When the cover of a switch box is shut, a sprung latch in the box must hook something that hangs from the cover's flat underside, and that is this part. The flat ends 13.6 mm from the inside of the right wall, where the cover rises into a dome. Measured from the inside of the right wall, the latch is a 2 mm plate lying 5 to 7 mm away and parallel to it; its nose projects 4.5 mm along the wall, is about 5 mm tall, and has its hooking edge 19.2 mm below the cover's underside. Just under the cover, an interlock lever fills the first 3.1 mm from the wall and has to touch the cover itself, the catch carries half of a 1.5 kg cover, 7 N, plus the pull of a hand, and 2,000 a year are needed for dry indoor use.

An angle in 2 mm DC01, laser cut and bent once, suits a part made 2,000 times a year. Its foot is welded under the cover, and its other leg hangs 25 mm down, square across the latch's path.

A notch in this leg takes the nose. It runs from 9 to 20 mm below the cover and leaves a bar 5 mm high beneath, which the nose hooks with 0.8 mm to spare. The notch is open toward the wall and ends 9.5 mm from it, 2.5 mm past the latch.

The bar is thus a short cantilever, loaded 3.5 mm from its root: 7 N x 3.5 mm / 8.3 mm3 = 3 MPa, so the bar itself has ample reserve for a hand's pull.

For the top 12 mm the catch is cut back to 4.5 mm from the wall. The interlock lever passes there with 1.4 mm of clearance and reaches the cover. The foot thus touches the cover only between 4.5 and 13.6 mm from the wall, and the spot weld sits in the middle of this flat, about 9 mm from the wall. The foot is as wide as the leg and ends 18 mm from the wall, so its last 4.4 mm touch nothing. It has no arm running on along the cover: 20 to 24 mm from the wall, an arm would lie under the hollow of the dome and carry nothing.

The part in OpenSCAD (millimetres):

```openscad
// Catch. Hangs from the cover; the latch's nose goes through its notch.
// z = 0 is the cover's underside; x points to the right wall, whose inside is at x = 2.

$fn = 96;

t = 2;       // sheet thickness
width = 16;
inside = t;  // inside radius of the bend

function arc(centre, r, from, to, steps = $fn / 4) =
    [for (i = [0 : steps])
        let (a = from + (to - from) * i / steps)
        centre + r * [cos(a), sin(a)]];

// Sheet of thickness t, bent down from the cover; x is along y, y is along z
module strip_profile() {
    centre = [t / 2 - t - inside, -t - inside];
    polygon(concat(
        [[-16, 0]],
        arc(centre, inside + t, 90, 0),
        [[t / 2, -25], [-t / 2, -25]],
        arc(centre, inside, 0, 90),
        [[-16, -t]]
    ));
}

module strip() {
    translate([-8, 0, 0])
        rotate([90, 0, 90])
            linear_extrude(width, center = true)
                strip_profile();
}

difference() {
    strip();  // spot welded to the cover's flat at x = -7, y = -9.5

    // notch for the latch's nose
    rotate([90, 0, 0])
        linear_extrude(4, center = true)
            translate([0, -14.5])
                offset(r = 1)
                    square([15 - 2, 11 - 2], center = true);

    // room for the interlock lever
    cube([5, 40, 24], center = true);
}
```
